On top of a robot's forearm, users plug in air and press the brake release. One panel carries these and the cable conduit. Positions are (ahead, right) in mm from the elbow's axis.

- A steel bracket supports it: a shelf that is flat from 35 ahead to 20 behind and 40 wide between the cover's rear screws, and two posts 77 to 87 ahead at right ±41. The conduit's pull goes into this bracket.
- The plastic cover lies on its upper face. The cover's opening is 84 wide from 115 to 53 ahead, then narrows to 46 wide at 21 behind, with an ear left round each rear screw. It must be closed from below. M4 screws hold the cover at (121, ±33) and (-9, ±25).
- Conduit swivel M32 at (14, 0); push button M22 at (58, -25); spare port M16 at (55, 29).
- Air unions: M14 at (98, 29) and (62, 7), M12 at (80, 18).
- Behind the axis there is room for 24 mm, and outward from the middle of each rear screw for 5 mm.
- It is in full view, indoors. Make 1,000 a year.

Palm presses and plugging bend this panel, and the bracket under it is steel. A steel panel can be spot welded to that bracket and painted with it, which aluminium could not. I laser-cut it from 1.9 mm DC01.

The outline follows the cover's opening and overlaps it on every side: 13 mm at the front, about 2 to 4 at the sides and 1.5 at the rear. It ends 22.5 mm behind the axis, inside the room given. At the posts it is wide enough to lie on both.

The fittings' holes are 0.4 mm over their threads: 32.4 for the swivel, 22.4 for the button, 16.4 for the spare port, 14.4 and 12.4 for the air unions. The cover's screws would find too little thread in 1.9 mm, so the front pair of holes is 5.4 mm and takes M4 clinch nuts. At the rear pair these would fail: the holes' middles lie 4.3 mm from the slanting edge, where an M4 clinch nut needs about 7, so the edge would bulge and the nut hold badly. The cover leaves no room for a wider panel, so these two holes are 4.5 mm and take M4 square weld nuts, 7 mm across flats, set with one side along the edge and welded on before the panel joins its bracket. They stay 0.8 mm inside the edge and 0.7 mm clear of the shelf, and their threads are plugged for the painting. All of it is one flat cut with no bends.

The part in CadQuery (millimetres):

```python
"""Top panel. From the elbow's axis x runs backward, so that ahead is -x, and y to the right; the underside lies at z = 0."""

import cadquery as cq

SHEET = 1.9  # 14 gauge
CLINCH_NUT = {3: (4.2, 6.3, 1.5), 4: (5.4, 7.9, 2)}  # shank, body, height
WELD_NUT_HOLE = 4.5  # under an M4 square weld nut, for the rear screws, which lie too near the edge for clinch nuts
CONDUIT_THREAD = 32
TOP_SCREWS = [(x, side * y) for x, y in ((-121, 33), (9, 25)) for side in (1, -1)]
TOP_PLAN = [(-128, 44, 4), (-56, 46, 140), (22.5, 26, 4)]
TOP_AIR = [(-98, 29), (-80, 18), (-62, 7)]
AIR_TUBES = (6, 4, 6)
BUTTON_AT = (-58, -25)
BUTTON_THREAD = 22
SPARE_PORT_AT, ETHERNET_THREAD = (-55, 29), 16
SWIVEL_X = -14


def both_sides(half):
    """A symmetric plan from the corners of one side."""
    return [(x, -y, r) for x, y, r in half] + [(x, y, r) for x, y, r in half[::-1] if y]


def sheet_plate(plan, thickness, holes=()):
    """A flat plate from its plan (x, y, radius) and round holes (points, diameter)."""
    plate = cq.Workplane("XY").polyline([(x, y) for x, y, _ in plan]).close().extrude(thickness)
    for x, y, r in plan:
        plate = plate.edges(cq.selectors.NearestToPointSelector((x, y, thickness / 2))).fillet(r)
    for points, d in holes:
        plate = plate.faces(">Z").workplane(origin=(0, 0, 0)).pushPoints(points).hole(d)
    return plate


def air_thread(tube):
    return tube + 8


def panel_hole(thread):
    return thread + 0.4


holes = [
    (TOP_SCREWS[:2], CLINCH_NUT[4][0]),
    (TOP_SCREWS[2:], WELD_NUT_HOLE),
    ([BUTTON_AT], panel_hole(BUTTON_THREAD)),
    ([SPARE_PORT_AT], panel_hole(ETHERNET_THREAD)),
    ([(SWIVEL_X, 0)], panel_hole(CONDUIT_THREAD)),
    *(([place], panel_hole(air_thread(tube))) for place, tube in zip(TOP_AIR, AIR_TUBES)),
]

result = sheet_plate(both_sides(TOP_PLAN), SHEET, holes)
```
